Background: a satellite's reaction wheel runs in a case that is pumped out. This part is its floor and fixed spindle.

Requirements, in mm from the mounting face (z = 0) and the axis:
- Two bearings, bore 15 and width 9, with a spacer of 21 between them, start at z = 53. An M12 × 1 nut, 6 high, clamps them.
- The motor's stator has a bore of 50 and sits from z = 35 to 50.
- The rotor weighs 6.5 kg, with its mass centre at z = 31. Its rim sweeps radius 85 to 120 above z = 12.
- The cover has eight M4 screws at radius 139, sealed by an O-ring of 261 × 3.
- A socket needs a 16 hole and a pump tube an 8 hole, each 70 from the axis, opposite one another.
- The bracket has four M6 screws at radius 38.
- Launch gives 6 g; 16 are made a year.

Bearings, stator and seal must share one axis, so spindle and floor are one piece, with those faces turned in one chucking. At 6 g the rotor pulls with 383 N, 26.5 from the lower bearing's middle: 10.1 Nm, or 31 MPa in the 15 shank. 7075-T6 bears that easily and keeps the nut's thread strong.

The floor is a disc of 290, 8 thick, which stays 4 below the rim. In the middle it rises to 19 thick. There the four M6 holes are blind, with 4 left above the drill, so the mounting screws can't leak.

The bearing seat ends 2 short of the bearings' top, so the nut presses on the ring and not on the shoulder. The seal's groove, 4 wide and 2.3 deep, squeezes the 3 cord by 23 %. The cover's threads lie outside it and may go through.

The model, in CadQuery:

```python
"""Wheel base."""

import math
import cadquery as cq


def sin(angle):
    return math.sin(math.radians(angle))


def cos(angle):
    return math.cos(math.radians(angle))


def around(radius, count, start=0):
    """Points on a pitch circle."""
    return [(radius * cos(start + 360 * k / count), radius * sin(start + 360 * k / count)) for k in range(count)]


PITCH = {3: 0.5, 4: 0.7, 5: 0.8, 6: 1, 8: 1.25, 12: 1.75, 24: 1.5}
TAP_DRILL = {3: 2.5, 4: 3.3, 5: 4.2, 6: 5, 8: 6.8, 12: 10.2, 24: 22.5}

WHEEL_R = 145
WHEEL_BEARING, WHEEL_BEARING_Z, WHEEL_SPACER = (15, 32, 9), 53, 21
WHEEL_BEARING_TOP = WHEEL_BEARING_Z + 2 * WHEEL_BEARING[2] + WHEEL_SPACER
SPINDLE_THREAD, SPINDLE_RELIEF = (WHEEL_BEARING_TOP, WHEEL_BEARING_TOP + 9), WHEEL_BEARING_TOP - 2
WHEEL_BOLTS, WHEEL_COVER_BOLTS, FEEDTHROUGH, PINCH_OFF = around(38, 4, 45), around(139, 8, 22.5), (0, 70), (0, -70)  # the case is pumped out, and its tube pinched shut
WHEEL_BASE = [(0, 0), (WHEEL_R, 0), (WHEEL_R, 8), (46, 8), (46, 19), (30, 19), (30, 35), (24.98, 35), (24.98, 51), (9.5, 51), (9.5, WHEEL_BEARING_Z), (7.5, WHEEL_BEARING_Z),
              (7.5, SPINDLE_RELIEF), (5.2, SPINDLE_RELIEF), (5.2, SPINDLE_THREAD[0]), (6, SPINDLE_THREAD[0]), (6, SPINDLE_THREAD[1]), (0, SPINDLE_THREAD[1])]
SEAL_BORE = 261
SEAL_GROOVE = 4
SEAL_DEPTH = 2.3


def lead_in(profile, size=0.5):
    """A turned profile with a chamfer on each square outside corner."""
    area = sum(a[0] * b[1] - a[1] * b[0] for a, b in zip(profile, profile[1:] + profile[:1]))
    out = []
    for before, p, after in zip(profile[-1:] + profile[:-1], profile, profile[1:] + profile[:1]):
        a, b = cq.Vector(*before) - cq.Vector(*p), cq.Vector(*after) - cq.Vector(*p)
        square = abs(math.degrees(a.getAngle(b)) - 90) < 1
        if p[0] > 0 and a.cross(b).z * area < 0 and square and min(a.Length, b.Length) > 2.2 * size:
            out += [(cq.Vector(*p) + v.normalized() * size).toTuple()[:2] for v in (a, b)]
        else:
            out.append(p)
    return out


base = cq.Workplane("XZ").polyline(lead_in(WHEEL_BASE, 0.4)).close().revolve(360, (0, 0), (0, 1))

# Threads are plain at their major diameter; a blind one has its tap drill's run-out below it
underside = cq.Workplane("XY")
base = (
    base.copyWorkplane(underside).pushPoints(WHEEL_BOLTS).circle(6 / 2).cutBlind(13)
    .copyWorkplane(underside).pushPoints(WHEEL_BOLTS).circle(TAP_DRILL[6] / 2).cutBlind(13 + 2 * PITCH[6])
)

top = cq.Workplane("XY", origin=(0, 0, 8))
result = (
    base.copyWorkplane(top).pushPoints(WHEEL_COVER_BOLTS).hole(4)
    .copyWorkplane(top).pushPoints([FEEDTHROUGH]).hole(16)
    .copyWorkplane(top).pushPoints([PINCH_OFF]).hole(8)
    .copyWorkplane(top).circle(SEAL_BORE / 2 + SEAL_GROOVE).circle(SEAL_BORE / 2).cutBlind(-SEAL_DEPTH)
)
```
